- A smoky jewel on a toy robot's chest that glows when the red lamp behind it flashes.
- Datum: the lamp's axis and the floor of the recess in the chest.
- Recess corners, across and up from the axis, in mm: (±3, −8), (±7, −4.5), (±7.3, −0.5), (±4.3, 7), (±2, 8.5). Its sides open outward at 2°. At the axis the chest's surface lies about 1.8 mm in front of the floor; at the lower end it falls back up to 0.7 mm behind it.
- The lamp is 3 mm across, and its tip stands 2.4 mm in front of the recess floor.
- Folded into a car, the chest faces the ground, which is then 12.5 mm from the recess floor. The jewel must not scrape.
- It carries no load but a child's fingers, and must not come out.
- 200,000 a year.

Light has to pass, so I choose clear polystyrene with a smoke tint, moulded as a hollow shell and cemented into the recess.

The rim follows the recess with 0.1 mm of room all round and 0.05 mm behind for the cement. From there the sides lean in, and flat facets rise to a peak 4.5 mm in front of the recess floor. That stands 2.7 mm proud of the chest, enough to catch the light, and leaves 8 mm to the ground when the car drives.

The inside repeats the outer form 1.1 mm further in, so the tint looks even. The lamp's tip stays 1 mm short of the inside of the peak. All faces lean the same way and there is no undercut, so a plain two-plate mould parted at the rim does it. The gate lies on the lower edge.

A rim that is flat behind would stand up to 0.75 mm off the chest at the lower end: the cement would not close the gap, and a child's nail could prise there. So the lowest 1.6 mm of the rim runs back by up to 0.7 mm and follows the chest with the same 0.05 mm for the cement. The mould's parting bends with it.

The part in OpenSCAD (millimetres):

```openscad
// Chest dome, where it sits in the standing robot: the lamp's axis is x = 0, z = 134, the recess floor is y = -7.5,
// and the peak points to -y; z is up.

$fn = 96;

eps = 0.01;
SEAM = 0.05;  // cement line between glued pieces

// The points and their mirror images across x = 0.
function paired(points) = [
    each points,
    for (p = points) if (p.x != 0) [-p.x, p.y, p.z]
];

// An outline from its half at u >= 0, counterclockwise.
function whole(half) = [
    each half,
    for (i = [len(half) - 1 : -1 : 0]) if (half[i].x != 0) [-half[i].x, half[i].y]
];

// The unit normal to the left of the side from a to b.
function inward(a, b) = [a.y - b.y, b.x - a.x] / norm(b - a);

// The outline with every side moved inward by d.
function inset(outline, d) = let (count = len(outline)) [
    for (i = [0 : count - 1])
        let (
            p = outline[i],
            n = inward(outline[(i + count - 1) % count], p),
            m = inward(p, outline[(i + 1) % count])
        )
        p + d * (n + m) / (1 + n * m)
];

// A faceted, convex body over its corners.
module facets(points) {
    hull()
        polyhedron(points, [for (i = [0 : len(points) - 3]) [i, i + 1, i + 2]]);
}

DOME_Z = 134;
DOME_SEAT_Y = -7.5;
DOME = whole([[3, 126], [7, 129.5], [7.3, 133.5], [4.3, 141], [2, 142.5]]);
// What the rim sits on: the recess floor and, at the lower end, the chest that falls back behind it
CHEST = [
    [0, -6.9, 126], [8, -6.5, 126],
    [0, DOME_SEAT_Y, 127.3], [8, DOME_SEAT_Y, 128], [8, DOME_SEAT_Y, 143],
    [8, -6, 126], [8, -6, 143]
];

// The dome's form, or its inside so much further in; it runs on behind the recess floor, to be cut to the chest.
module gem(wall) {
    crown = [
        [0, -12 + wall, 134],
        [3.2 - wall / 2, -11.6 + wall, 131],
        [2.4 - wall / 2, -11.6 + wall, 137],
        [2 - wall / 2, -10.6 + wall, 127.8 + wall],
        [1.5 - wall / 2, -10.6 + wall, 141 - wall]
    ];
    levels = [[DOME_SEAT_Y + 0.8, 0.07], [DOME_SEAT_Y, 0.1], [-9.3 + wall / 2, 0.4]];
    facets([
        for (level = levels)
            for (p = inset(DOME, wall + level[1])) [p.x, level[0], p.y],
        each paired(crown)
    ]);
}

difference() {
    gem(0);
    // the rim follows the chest
    translate([0, -SEAM, 0])
        facets(paired(CHEST));
    // the inside, open behind the rim
    translate([0, eps, 0])
        gem(1.1);
    gem(1.1);
    // the lamp
    translate([0, -7, DOME_Z])
        rotate([90, 0, 0])
            cylinder(d = 3.2, h = 3.4);
}
```
